A technician must pull a robot's battery out at the rear, together with its charging port. Positions are x sideways, y rearward from the lift's axis, z above the deck; mm.
- Battery: 14 kg, base 280 × 204 centred at y 368, M4 threads on 220 × 160.
- Port: looks rearward through the upright's outer face at y 506. Nose 80 × 28, centred at z 73; screws at x ±59. It must lift out upward.
- Deck: headed studs at (±134, 238), with shoulders 8 across and 4 high; M6 threads at (±80, 482). Only the M6 screws can be reached.
- A lift plate on the deck reaches back to y 259.5, within x ±104.
- Bridge legs stand 292 apart.
- 1,000 trays a year.

Only the rear can be reached, so the front edge must hold itself. Two open slots, 8.4 mm wide with flared mouths, slide round the studs' shoulders, and the studs' heads keep the 3 mm sheet down. Two M6 screws at the rear finish the job.

The tray is 288 mm wide, to pass between legs 292 apart. Its front edge has a notch 236 wide and 38 deep, which ends at y 264 and so clears the lift plate. Battery screws come from below and are countersunk, so that the tray slides flat on the deck.

The rear end turns up to 101 mm and carries the port. Its opening is 82 mm wide and open at the top, which lets the port lift out. Below it, a slot of 100 × 24 mm is the handle. Left square, its laser-cut edges could cut the hand that pulls the 14 kg battery, so they are broken by 0.5 mm on both faces.

One bend in aluminium 5052-H32 makes floor and upright from a single laser-cut blank. Holes and countersinks are finished in a jig.

CAD program (CadQuery, mm):

```python
"""Battery tray. A drawer: with the rear panel off and two screws out, it slides back with the battery and the charging port.

The tray is drawn with X rearward from the upright's outer face, which is the brief's y 506, Y sideways, and Z up from the deck.
DECK_Z, WINDOW_Z and TRAY_Z are heights above the floor.
"""

import cadquery as cq

CLEAR = {3: 3.4, 4: 4.5, 5: 5.5, 6: 6.6, 8: 9, 10: 11}  # clearance holes, ISO 273
SHEET, BEND = 3, 3  # sheet thickness and inside bend radius
BREAK = 0.5  # the chamfer on the grip's cut edges


def corners(across, along, x=0, y=0):
    return [(x + i * across / 2, y + j * along / 2) for i, j in ((1, 1), (-1, 1), (-1, -1), (1, -1))]


DECK_Z = 53
WINDOW_Z = 126
RIB_X = 134
RIB_Y = 238
DRAWER_SCREWS = [(80, 482), (-80, 482)]
PORT_Y = 506
WINDOW = cq.Workplane("YZ", origin=(0, 0, WINDOW_Z - DECK_Z))  # on the upright's outer face, with Z outward and Y up
PORT_SCREWS = [(59, 0), (-59, 0)]
PORT_NOSE = (80, 28)
PORT_WIDE = 136
TRAY_Z = DECK_Z + SHEET
BATTERY_AT = (0, 368, TRAY_Z)
BATTERY_SCREWS = corners(220, 160, *BATTERY_AT[:2])
DRAWER_HALF, DRAWER_FRONT, DRAWER_STUD = 144, PORT_WIDE, (8, 4)  # the battery's tray, the width of its upturned end, and the shoulders that its forks slide round
UNDERSIDE = cq.Workplane("YX", origin=(-PORT_Y, 0, 0))  # seen from below, in the brief's x and y

tip, top = RIB_Y - 12 - PORT_Y, WINDOW_Z - DECK_Z + 28
bend = SHEET + BEND  # outside bend radius

strip = (
    cq.Workplane("XZ")
    .moveTo(tip, 0)
    .lineTo(-bend, 0)
    .tangentArcPoint((0, bend), relative=False)
    .lineTo(0, top)
    .lineTo(-SHEET, top)
    .lineTo(-SHEET, bend)
    .tangentArcPoint((-bend, SHEET), relative=False)
    .lineTo(tip, SHEET)
    .close()
    .extrude(DRAWER_HALF, both=True)
)

notch = (
    cq.Workplane("XY", origin=(tip, 0, 0))
    .rect(76, 2 * RIB_X - 32)
    .extrude(top)
    .edges("|Z")
    .fillet(8)
)
sides = (
    cq.Workplane("XY")
    .pushPoints([(0, DRAWER_HALF), (0, -DRAWER_HALF)])
    .rect(26, 2 * DRAWER_HALF - DRAWER_FRONT)
    .extrude(top)
    .edges("|Z")
    .fillet(3)
)
slot = DRAWER_STUD[0] + 0.4
forks = (
    cq.Workplane("XY", origin=(tip, RIB_X, 0))
    .slot2D(28 + slot, slot)
    .extrude(top)
    .polyline([(0, -7), (12, 0), (0, 7)])
    .close()
    .extrude(top)
    .mirror("XZ", (0, 0, 0), union=True)
)
port = (  # the port lifts out upward
    WINDOW.center(0, PORT_NOSE[1] / 2 + 1)
    .rect(PORT_NOSE[0] + 2, 2 * PORT_NOSE[1] + 4)
    .extrude(-SHEET)
    .edges("|X")
    .fillet(3)
)

tray = (
    strip.cut(notch)
    .cut(sides)
    .cut(forks)
    .cut(port)
    .copyWorkplane(UNDERSIDE)
    .pushPoints(DRAWER_SCREWS)
    .hole(CLEAR[6])
    .copyWorkplane(UNDERSIDE)
    .pushPoints(BATTERY_SCREWS)
    .cskHole(CLEAR[4], 2 * 1.12 * 4, 90)  # seats for ISO 10642 heads
    .copyWorkplane(WINDOW)
    .pushPoints(PORT_SCREWS)
    .circle(CLEAR[4] / 2)
    .moveTo(0, -46)  # the grip
    .slot2D(100, 24)
    .cutBlind(-SHEET)
)

grip_z = WINDOW_Z - DECK_Z - 46
grip = cq.selectors.BoxSelector(
    (-SHEET - 1, -51, grip_z - 13), (1, 51, grip_z + 13), boundingbox=True
) - cq.selectors.ParallelDirSelector(cq.Vector(1, 0, 0))
result = tray.edges(grip).chamfer(BREAK)
```
